Small fixing piece that ties the top edge of a sheet-steel operating console to the front plate of a robot's base.

- The console's top is 1.5 mm sheet, flush with the deck, and ends at the plate's front face. The piece is welded to its underside.
- The front plate is 12 mm thick. For each piece it has a notch in its upper edge, 28 mm wide and 1.5 mm deep, with an M4 thread in the middle of plate and notch. Behind each of the two outer notches, a side plate of the frame, 12 mm thick, stands edge-on against the front plate's back and shuts the middle of the notch.
- The deck, also 1.5 mm sheet, lies over notch and plate. One M4 screw holds deck and console together.
- The console weighs about 5 kg, is also screwed at the bottom, and gets leaned on.
- Welding shifts positions by some tenths of a millimetre.
- Four a console, 800 a year.

The notch sets the thickness: 1.5 mm sheet fills it, so the deck lies flat on plate and tab alike. DC01 welds to the console without trouble, and the tab is simply laser-cut.

It is 24 mm wide, which leaves 2 mm on each side of the notch for welding error. It reaches 11 mm back and 15 mm forward under the console's top, where the weld goes. Reaching 12 mm back, across the whole plate, it would have no gap to the side plates at the two outer notches: a tab welded some tenths too far back would strike them and hold the console off the front plate. At 11 mm it has 1 mm of room there, and 2.25 mm of metal is still left behind the hole. The corners have a 2 mm radius.

The hole is 5.5 mm for an M4 screw, 6 mm behind the plate's front face. Its 0.75 mm of play all round lets four welded tabs meet four fixed threads. The screw clamps the tab between deck and plate, so the console is held by friction round the screw and not by the hole's edge.

CAD program (build123d, mm):

```python
"""Console tab."""

from build123d import *

UP, DOWN, RIGHT, LEFT, BACK, FORWARD = (Vector(v) for v in ((0, 0, 1), (0, 0, -1), (1, 0, 0), (-1, 0, 0), (0, 1, 0), (0, -1, 0)))
CUT = Mode.SUBTRACT
ORIGIN = [Vector(0, 0, 0)]


def both(half, middle=0):
    """The two places half to each side of middle."""
    return (middle - half, middle + half)


def grid(xs, ys, zs):
    xs, ys, zs = (v if isinstance(v, tuple) else (v,) for v in (xs, ys, zs))
    return [Vector(x, y, z) for x in xs for y in ys for z in zs]


CLEARANCE = {3: 3.4, 4: 4.5, 5: 5.5, 6: 6.6}
SHEET = 1.5
PLATE = 12
TAB_W = 24
TAB_LAP = 15
TAB_ROOM = 1  # to the side plates behind the outer notches, for welding error


def outline(corners):
    """A face through corners (u, v); a third number rounds that corner."""
    with BuildSketch() as sketch:
        Polygon(*[c[:2] for c in corners], align=None)
        for u, v, radius in (c for c in corners if len(c) == 3 and c[2]):
            fillet(sketch.vertices().sort_by_distance((u, v, 0))[0], radius)
    return sketch.sketch


def oblong(us, vs, radius=0):
    return outline([(us[0], vs[0], radius), (us[1], vs[0], radius), (us[1], vs[1], radius), (us[0], vs[1], radius)])


def along_z(sketch, span, mode=Mode.ADD):
    """Extrudes a sketch in x, y over a span of z."""
    extrude(Plane.XY.offset(min(span)) * sketch, abs(span[1] - span[0]), dir=UP, mode=mode)


def boss(d, length, points=ORIGIN, way=UP, mode=Mode.ADD):
    with Locations(*[Plane(p, z_dir=way) for p in points]):
        Cylinder(d / 2, length, align=(Align.CENTER, Align.CENTER, Align.MIN), mode=mode)


def drill(d, depth, points=ORIGIN, way=UP):
    boss(d, depth, points, way, CUT)


def clear(m, thickness, points, way):
    drill(CLEARANCE[m], thickness, points, way)


with BuildPart() as piece:
    along_z(oblong(both(TAB_W / 2), (-TAB_LAP, PLATE - TAB_ROOM), 2), (-SHEET, 0))
    clear(5, SHEET, grid(0, PLATE / 2, 0), DOWN)

result = piece.part
```
